A service hatch on top of a drone's body needs a seal against rain and dust, IP54, at -20 to +45 °C. Forty a year.

Datum is the middle of the opening, 106 x 334 mm with 12 mm corner radii. The hatch is a 1.2 mm sheet that laps the roof by 12 mm all round. It is screwed down on 16 threaded stops, 4.2 mm in diameter, which stand 2 mm above the roof: six on each long side, 59 mm from the middle at 62 mm pitch, and two on each short side, 173 mm from the middle and 48 mm apart.

The hatch is opened in the field, and the screws will be run down to the stops every time. The thin sheet must not be bowed up between them.

The stops fix the closed gap at 2 mm, so the seal only has to be thicker than that and soft. I choose 3 mm closed-cell foam: it is squeezed by a third, yet pushes back too gently to bow a 1.2 mm sheet much over 62 mm. Solid rubber of that thickness would lift it.

The ring uses the whole 12 mm lap. The stops stand in the middle of that band, and their 4.6 mm holes clear them by 0.2 mm all round, which leaves 3.7 mm of foam on both sides. Water that seeps past a stop therefore still meets foam before it reaches the opening; threadlocker seals the screws themselves. Opening the hatch breaks that seal, so each screw gets a fresh drop before it goes back in.

It is laser-cut in one piece, with no joint. The inner corners follow the opening's 12 mm radius and the outer ones have 24 mm, so the band keeps its width round the bends.

The model, in FreeCAD:

```python
"""Hatch gasket. The middle of the opening lies at y = 53, as the origin is the middle of the drone's body; z = 0 is the roof's upper face."""

import FreeCAD as App
import Part
from FreeCAD import Vector

CLINCH_HOLE = 4.2  # M3 self-clinching nuts and standoffs
GLUE = 0.2  # here the clearance all round a stop
HATCH_Y, HATCH_W, HATCH_L, HATCH_LAP = 53, 106, 334, 12  # the opening in the roof: y of its middle, width, length, and the hatch's lap
HATCH_PITCH, HATCH_SIDE_SCREWS, HATCH_END_PITCH = 62, 6, 48
FOAM_T = 3


def corners(size, x=0, y=0):
    return [(x + sx * size[0] / 2, y + sy * size[1] / 2) for sx in (-1, 1) for sy in (-1, 1)]


HATCH_SCREWS = [(s * (HATCH_W + HATCH_LAP) / 2, HATCH_Y + (k - (HATCH_SIDE_SCREWS - 1) / 2) * HATCH_PITCH) for s in (-1, 1) for k in range(HATCH_SIDE_SCREWS)]
HATCH_SCREWS += corners((HATCH_END_PITCH, HATCH_L + HATCH_LAP), 0, HATCH_Y)


def rounded_plate(width, length, radius):
    plate = Part.makeBox(width, length, FOAM_T, Vector(-width / 2, HATCH_Y - length / 2, 0))
    return plate.makeFillet(radius, [e for e in plate.Edges if e.BoundBox.ZLength > FOAM_T / 2])


def hatch_outline(hole):
    hatch = rounded_plate(HATCH_W + 2 * HATCH_LAP, HATCH_L + 2 * HATCH_LAP, 12 + HATCH_LAP)
    return hatch.cut([Part.makeCylinder(hole / 2, FOAM_T, Vector(x, y, 0)) for x, y in HATCH_SCREWS])


gasket = hatch_outline(CLINCH_HOLE + 2 * GLUE)
gasket = gasket.cut(rounded_plate(HATCH_W, HATCH_L, 12))

result = gasket
Part.show(result)
```
